This piece carries the on/off switch of a table saw on the front wall of its plastic base. The bought switch has a body of 22 × 40 mm that goes through from the front, a front housing of 28 × 45 mm that stands 17.5 mm high, and spring catches that hold behind a 2.5 mm thick seat. Measured from the switch's centre, the wall has a 28 × 46 mm opening and two 5 mm holes, 28 mm above and below, for 4.2 mm screws with 8 mm heads. The wall is 75 mm wide at its top edge, 45 mm above the centre, and its edges are rounded to 5 mm. Thumbs press the buttons with up to 50 N, and 230 V terminals lie right behind. Expect sawdust and knocks from wood. The saw sells 15,000 a year, with one of these in each.

The seat's thickness is set by the switch's catches, so the floor is 2.5 mm, with a 22.4 × 40.4 mm opening that leaves 0.2 mm a side. Live terminals close behind call for a flame-retardant plastic: ABS V0, injection moulded.

The floor lies at the bottom of a well, 44 × 68 mm at its mouth, which takes the switch's housing and both screw heads. The rim stands 22 mm off the wall, 2 mm above the housing, and shields the housing's edges from knocks.

Round the well runs an outer skirt of 62 × 86 mm, joined to it only at the rim. Both walls are 2.5 mm thick, like the floor, so the piece cools evenly where a solid frame would sink. The well draws to the front and the space between the walls to the back, with 1 degree of draft, so the mould needs no slides. The outer rim is rounded to 2 mm.

The skirt reaches 43 mm above the centre, but the rounding of the wall's top edge starts at about 40.4 mm, so a gap of up to 0.7 mm shows under the skirt's top side. It narrows to nothing at the skirt's inner face, 40.5 mm above the centre, so this side keeps sawdust out like the others and can stay as it is. The floor and the skirt's other sides bear on the flat wall.

The part in OpenSCAD (millimetres):

```openscad
// Switch surround.

$fn = 96;

SWITCH_SCREW = 28;

eps = 0.01;

// An oblong body: the hull of one round post in each corner.
module oblong(w, h, r) {
    hull()
        for (x = [-1, 1], y = [-1, 1])
            translate([x * (w / 2 - r), y * (h / 2 - r), 0])
                children();
}

// An oblong extruded along z from start to end. It narrows by the draft.
module prism(w, h, r, start, end, draft = 0) {
    r_end = r - abs(end - start) * tan(draft);
    oblong(w, h, r)
        translate([0, 0, min(start, end)])
            cylinder(
                h = abs(end - start),
                r1 = start < end ? r : r_end,
                r2 = start < end ? r_end : r
            );
}

// A prism that stands on z = 0, with a fillet around its top face.
module filleted_prism(w, h, r, height, draft, fillet) {
    steps = $fn / 4;
    zc = height - fillet;
    rc = r - zc * tan(draft) - fillet / cos(draft);
    oblong(w, h, r)
        rotate_extrude()
            polygon(concat(
                [[0, 0], [r, 0]],
                [for (i = [0:steps])
                    let (a = draft + i * (90 - draft) / steps)
                    [rc + fillet * cos(a), zc + fillet * sin(a)]],
                [[0, height]]
            ));
}

difference() {
    union() {
        difference() {
            filleted_prism(62, 86, r = 6, height = 22, draft = 1, fillet = 2);
            prism(57, 81, r = 3.5, start = -eps, end = 19.5, draft = 1);
        }
        prism(49, 73, r = 5, start = 20, end = 0, draft = 1);
    }
    prism(44, 68, r = 3, start = 22 + eps, end = 2.5, draft = 1);
    translate([-22.4 / 2, -40.4 / 2, -eps])
        cube([22.4, 40.4, 2.5 + 2 * eps]);
    for (y = [SWITCH_SCREW, -SWITCH_SCREW])
        translate([0, y, -eps])
            cylinder(h = 2.5 + 2 * eps, d = 4.6);
}
```
